- Job: the large gear of a hand winch. It turns the rope drum and carries the load whenever the winch holds.
- Pinion: 11 teeth, module 3, 20° pressure angle, profile shift +0.4, axis 84 mm from the drum's. Its teeth start 2 mm from the drum flange's face.
- Ratio wanted: 4.0 to 4.2.
- Drum flange: 304 sheet, 2 mm thick, 139 mm across. The gear lies flat on it and must be fixed to it.
- Room: a cover of 71 mm inside radius surrounds the gear. A pin's head faces it 14 mm from the flange, 54 mm from the drum axis.
- Load: 220 N m at proof, or 3.3 kN at the teeth.
- Greased, but open to damp and salt. The welded drum runs slightly out of true.
- Quantity: 6,000 a year.

Forty-five teeth give 4.09:1. A shift of -0.4 cancels the pinion's +0.4, so the centres stay at 3 x 56 / 2 = 84 mm. The teeth are thinned by 0.35 mm to allow for the drum's run-out.

The teeth need hardness and rust resistance together, hence 420. It cracks when welded, so the gear is a separate ring on six 5 mm rivets of 304. At proof the torque puts 670 N on each at 55 mm radius. Only the rivets hold the ring, so they also take the tooth force, 3.5 kN with its radial part, which adds up to 580 N each. The worst rivet carries 1.25 kN, or 63 MPa in shear, about half of what soft 304 takes before it yields.

The ring is 12 mm thick. It overlaps the pinion by 10 mm and passes the pin's head by 2 mm. Proud rivet heads would strike that pin, so they sit in counterbores 10 mm across and 3 mm deep. The rivet holes leave 5 mm of metal under the tooth roots and the counterbores 2.5 mm, and a 94 mm bore removes weight that carries nothing.

It is cut from plate, drilled, counterbored, milled true to the rivet holes, hobbed and hardened.

The model, in FreeCAD:

```python
"""Drum gear. z = 0 is the counterbored face, toward the pin's head; the drum flange lies against the face at z = 12."""

import FreeCAD as App
import Part
from FreeCAD import Vector
from math import acos, cos, degrees, pi, radians, sin, tan


def polar(r, angle):
    return Vector(r * cos(radians(angle)), r * sin(radians(angle)), 0)


MODULE = 3
GEAR_TEETH = 45
SHIFT = 0.4
PRESSURE_ANGLE = 20
GEAR_BACKLASH = 0.35
GEAR_T = 12
GEAR_BORE = 94
RIVET_HOLE = 5.1
RIVET_R = 55
RIVETS = 6
RIVET_SINK = (10, 3)


def spline(points):
    curve = Part.BSplineCurve()
    curve.interpolate(points)
    return curve.toShape()


def involute(teeth, shift, backlash):
    """A spur gear's outline, with a tooth on +x."""
    pitch_r, alpha = MODULE * teeth / 2, radians(PRESSURE_ANGLE)
    base, root, tip = pitch_r * cos(alpha), pitch_r + MODULE * (shift - 1.25), pitch_r + MODULE * (shift + 1)
    thick = MODULE * (pi / 2 + 2 * shift * tan(alpha)) - backlash
    radii = [base + (tip - base) * (k / 6) ** 2 for k in range(7)]
    flank = [(r, degrees(thick / 2 / pitch_r + tan(alpha) - alpha - tan(acos(base / r)) + acos(base / r))) for r in radii]
    foot, step = flank[0][1], 360 / teeth
    edges = []
    for k in range(teeth):
        mid = k * step
        rising = [polar(r, mid - a) for r, a in flank]
        falling = [polar(r, mid + a) for r, a in reversed(flank)]
        root_start, root_end = polar(root, mid + foot), polar(root, mid + step - foot)
        edges += [
            Part.LineSegment(polar(root, mid - foot), rising[0]).toShape(),
            spline(rising),
            Part.Arc(rising[-1], polar(tip, mid), falling[0]).toShape(),
            spline(falling),
            Part.LineSegment(falling[-1], root_start).toShape(),
            Part.Arc(root_start, polar(root, mid + step / 2), root_end).toShape(),
        ]
    return Part.Wire(edges)


gear = Part.Face(involute(GEAR_TEETH, -SHIFT, GEAR_BACKLASH)).extrude(Vector(0, 0, GEAR_T))
gear = gear.cut(Part.makeCylinder(GEAR_BORE / 2, GEAR_T))
for k in range(RIVETS):
    center = polar(RIVET_R, k * 360 / RIVETS)
    gear = gear.cut(Part.makeCylinder(RIVET_HOLE / 2, GEAR_T, center))
    gear = gear.cut(Part.makeCylinder(RIVET_SINK[0] / 2, RIVET_SINK[1], center))

result = gear
Part.show(result)
```
